Cover for the right side of a self-driving scanner's base, seen by patients and kicked by shoes. 30 a year, painted white like its neighbours. x is from the centreline, y from the front, z from the floor.

- It lies flush with the deck at x 415. The deck's hem ends at z 296.5, and end caps stand at y 50 and y 830.
- Two posts with M5 threads stand at (y 315, z 200) and (605, 200). Two plain posts at (215, 145) and (620, 145) can back it against a kick of 250 N. All are cut to suit.
- A twin ultrasonic sensor with 18 mm barrels, 22 apart, looks out at y 460, z 192.
- The front caster swivels about x 341, y 85. Its 125 mm wheel trails by 35 mm and can rise 3 mm.
- The drive wheel at y 730 reaches x 381.
- There is no money for a hard mould.

With 30 a year and no hard mould, I vacuum-form it from ABS in a hollow tool, so the outside takes the tool's shape. That asks for 1.5° of draft and rounded edges. The wall is 3.2 mm and the shell 32 mm deep, so its rim at x 383 still clears the drive wheel.

At its rim it keeps a seam of 0.5 mm to deck and caps; the draft opens this to 1.3 mm at the face, where the edge then rounds off. Below z 175 the face tucks in by 23 mm toward the hem at z 122, so shoes meet it less often, and the plain posts back this slope.

Swivelled outward, the caster's wheel still reaches about x 395 at hem height, and more when it rises. The front corner is therefore cut away to y 172 and z 222, with a bevelled arch round the opening. A flute 6 mm deep along the top stiffens the long flat face. Two 5.5 mm holes take the screws and two of 18.5 mm the sensor, all drilled in a jig.

The part in CadQuery (millimetres):

```python
"""Right skirt, as seen from ahead. x runs rearward from the base's front, y up from the floor, and z outward from the rim, which lies 383 from the centreline."""

import math
import cadquery as cq

BASE_L = 880
DRAFT = 1.5
CAP_DEPTH = 50
SEAM = 0.5
BLEND = 6
COVE = 2.5
HEM_Z = 122
NOTCH_Z = 222
NOTCH_Y = 172
NOTCH_R = 15
SONAR_PITCH = 22
SONAR_D = 18
SONAR_SIDE = (460, 192)
DECK_HEM_Z = 296.5
SKIRT_DEPTH, SKIRT_FOOT, SKIRT_WALL, SKIRT_CREASE_Z, ARCH_BEVEL = 32, 9, 3.2, 175, 14
SKIRT_TUCK = (SKIRT_DEPTH - SKIRT_FOOT) / (SKIRT_CREASE_Z - HEM_Z)
FLUTE_Y, FLUTE_Z, FLUTE_DEPTH, FLUTE_RUN = (100, 815), (263, 286), 6, 6
SKIRT_SCREWS = [(315, 200), (605, 200)]
CLEAR = {3: 3.4, 4: 4.5, 5: 5.5, 6: 6.6, 8: 9, 10: 11}
SIDES = (-1, 1)
LEAN = math.tan(math.radians(DRAFT))


def sharp_edges(part):
    edges, normals = {}, {}
    for face in part.faces().vals():
        for edge in face.Edges():
            key = edge.hashCode()
            edges[key] = edge
            normals.setdefault(key, []).append(face.normalAt(edge.positionAt(0.5)))
    return [edges[key] for key, n in normals.items() if math.degrees(n[0].getAngle(n[-1])) > 15]


SONAR_HOLES = [(SONAR_SIDE[0] + s * SONAR_PITCH / 2, SONAR_SIDE[1]) for s in SIDES]


def creases(part):
    """The sharp edges of a cover, without its rim."""
    return [edge for edge in sharp_edges(part) if edge.positionAt(0.5).z > 1]


def bank(run, depth, rise, wall):
    """How far the sloping side of a recess has come in, rise above its floor."""
    return run * (1 - rise / depth) - wall * (math.hypot(1, run / depth) - run / depth)


def rounded_rect(width, height, radius, center):
    return cq.Sketch().rect(width, height).vertices().fillet(radius).reset().moved(cq.Location(cq.Vector(*center)))


def skirt_outline(inset, z):
    y0, y1, top = CAP_DEPTH + SEAM + inset, BASE_L - CAP_DEPTH - SEAM - inset, DECK_HEM_Z - SEAM - inset
    crotch = (NOTCH_Y + inset, NOTCH_Z + inset)
    points = [(y0, top), (y0, crotch[1]), crotch, (crotch[0], HEM_Z + inset), (y1, HEM_Z + inset), (y1, top)]
    return (
        cq.Sketch()
        .polygon(points + points[:1])
        .vertices("<X or >X or <Y")
        .fillet(BLEND + 2 - inset)
        .reset()
        .vertices(cq.selectors.NearestToPointSelector((*crotch, 0)))
        .fillet(NOTCH_R + inset)
        .reset()
        .moved(cq.Location(cq.Vector(0, 0, z)))
    )


def skirt_body(wall=0, past=0):
    """A side skirt, its rim on z = 0, with the flute under the deck's hem, the bevelled caster arch and the tucked-in foot."""
    sections = []
    for rise in (0, FLUTE_DEPTH + 1):
        inset = bank(FLUTE_RUN, FLUTE_DEPTH, rise, wall)
        sections.append(
            rounded_rect(
                FLUTE_Y[1] - FLUTE_Y[0] - 2 * inset,
                FLUTE_Z[1] - FLUTE_Z[0] - 2 * inset,
                FLUTE_RUN + 3 - inset,
                (sum(FLUTE_Y) / 2, sum(FLUTE_Z) / 2, SKIRT_DEPTH - FLUTE_DEPTH - wall + rise),
            )
        )
    flute = cq.Workplane("XY").placeSketch(*sections).loft(ruled=True).faces("<Z").edges().fillet(COVE + wall)

    sections = []
    for rise in (-6, ARCH_BEVEL + 1):
        grow = rise + wall * math.sqrt(2)
        sections.append(
            rounded_rect(2 * (NOTCH_Y + grow), 2 * (NOTCH_Z + grow), NOTCH_R + grow, (0, 0, SKIRT_DEPTH - ARCH_BEVEL + rise))
        )
    arch = cq.Workplane("XY").placeSketch(*sections).loft(ruled=True)

    crest = SKIRT_DEPTH - wall * math.hypot(1, SKIRT_TUCK)
    tuck = (
        cq.Workplane("YZ")
        .polyline(
            [
                (SKIRT_CREASE_Z - 60, crest - 60 * SKIRT_TUCK),
                (SKIRT_CREASE_Z + 20, crest + 20 * SKIRT_TUCK),
                (SKIRT_CREASE_Z - 60, 50),
            ]
        )
        .close()
        .extrude(BASE_L, both=True)
    )

    skirt = (
        cq.Workplane("XY")
        .placeSketch(*[skirt_outline(wall + z * LEAN, z) for z in (-past, SKIRT_DEPTH - wall)])
        .loft(ruled=True)
        .cut(arch)
        .cut(tuck)
        .cut(flute)
    )
    return skirt.newObject(creases(skirt)).fillet(BLEND - 1 - wall)


panel = (
    skirt_body()
    .cut(skirt_body(SKIRT_WALL, 1))
    .copyWorkplane(cq.Workplane("XY", origin=(0, 0, SKIRT_DEPTH)))
    .pushPoints(SKIRT_SCREWS)
    .hole(CLEAR[5], 10)
    .pushPoints(SONAR_HOLES)
    .hole(SONAR_D + 0.5, 10)
)

result = panel
```
